The front one of two uprights in a camera tower, 250 a year. It stands on a foot plate at z = 254 mm above the floor and must reach past z = 1,794. From the tower's middle, x forward and y left, its front face is at x = 88 and its left face at y = 30. Stay ahead of x = 60.

Screws into the front face:
- M5 at y = 10, z = 280, 318 and 356, for the foot's gusset, which carries the whole bending load
- M4 at y = 0, z = 466, 480, 690, 704, 760, 774, 882, 896, 1,255, 1,738, 1,778 and 1,794, for shell and brackets

Screws into the left face, M5 at x = 78: z = 304, 456, 604, 838, 862, 1,008, 1,032, 1,328, 1,352, 1,588, 1,612, 1,770 and 1,794.

There is no access for nuts. A push towards the shelf bends the foot with up to 48 N m. Keep it light, as it stands high.

With 28 screws and no nuts, the section has to offer enough metal to tap wherever a screw lands, yet stay light. An extrusion in 6063-T6, 20 x 40 mm with two hollows, does that.

The solid web between the hollows is 10 mm wide and sits at y = 10, so the three gusset holes are tapped right through 20 mm of metal. The hollow behind the M4 line is only 8 mm wide, which leaves 6 mm walls. The other is 14 mm wide, and the end wall beyond it is 7 mm thick for the M5 screws of the left face.

The 40 mm side lies in the direction of the push. At the first M5 hole in the left face, 48 N m gives about 13 MPa. The hollows save a fifth of the weight of solid bar, which leaves 2.6 kg.

The piece is sawn to 1,556 mm, up to z = 1,810, and drilled and tapped in a jig.

The model, in CadQuery:

```python
"""Front upright, drawn about its own axis: x = 0, y = 0 here is x = 78, y = 10 in the tower. z is the height above the floor."""

import cadquery as cq

COLUMN_LUGS = (1738, 1255)
DECK_Z = 238
DECK_T = 6
DECK_TOP = DECK_Z + DECK_T
MAST_Y = 10
FOOT_T = 10
MAST_Z = DECK_TOP + FOOT_T
UPRIGHT = (20, 40)
UPRIGHT_TOP = 1810
CHAMBER_W, CHAMBER_H, CHAMBER_Y = (8, 14), 8, 9  # two hollows; web and end walls take M5 threads, the narrow one's sides M4
GUSSET_SCREWS = (26, 64, 102)
RIBS = (850, 1020, 1340, 1600, 1782)
RIB_SCREW = 12
TRAY_SCREWS = (304, 456, 604)
SHELF_SCREWS = (690, 704)
CHIN_SCREWS = (1778, 1794)
BUTTON_SCREWS = (882, 896)
STAY_Z = {"Waist": 744, "Bib": 450}
STAY_SCREWS = (16, 30)

RIB_SCREWS = [z + k * RIB_SCREW for z in RIBS for k in (-1, 1)]


def stay_screws(seam):
    return tuple(STAY_Z[seam] + rise for rise in STAY_SCREWS)


width, depth = UPRIGHT
length = UPRIGHT_TOP - MAST_Z
skin = COLUMN_LUGS + CHIN_SCREWS + stay_screws("Waist") + SHELF_SCREWS + BUTTON_SCREWS + stay_screws("Bib")

tube = (
    cq.Workplane("XY", origin=(0, 0, MAST_Z))
    .box(width, depth, length, centered=(True, True, False))
    .edges("|Z")
    .fillet(1)
)
for y, chamber_width in zip((-CHAMBER_Y, CHAMBER_Y), CHAMBER_W):
    chamber = (
        cq.Workplane("XY", origin=(0, y, MAST_Z))
        .box(chamber_width, CHAMBER_H, length, centered=(True, True, False))
        .edges("|Z")
        .fillet(0.8)
    )
    tube = tube.cut(chamber)

side = cq.Workplane("YZ", origin=(width / 2, 0, 0))
end = cq.Workplane("ZX", origin=(0, depth / 2, 0))

result = (
    tube.copyWorkplane(side)
    .pushPoints([(0, MAST_Z + z) for z in GUSSET_SCREWS])
    .hole(5, width)
    .copyWorkplane(side)
    .pushPoints([(-MAST_Y, z) for z in sorted(skin)])
    .hole(4, (width - CHAMBER_W[0]) / 2)
    .copyWorkplane(end)
    .pushPoints([(z, 0) for z in list(TRAY_SCREWS) + RIB_SCREWS])
    .hole(5, (depth - CHAMBER_H) / 2 - CHAMBER_Y)
)
```
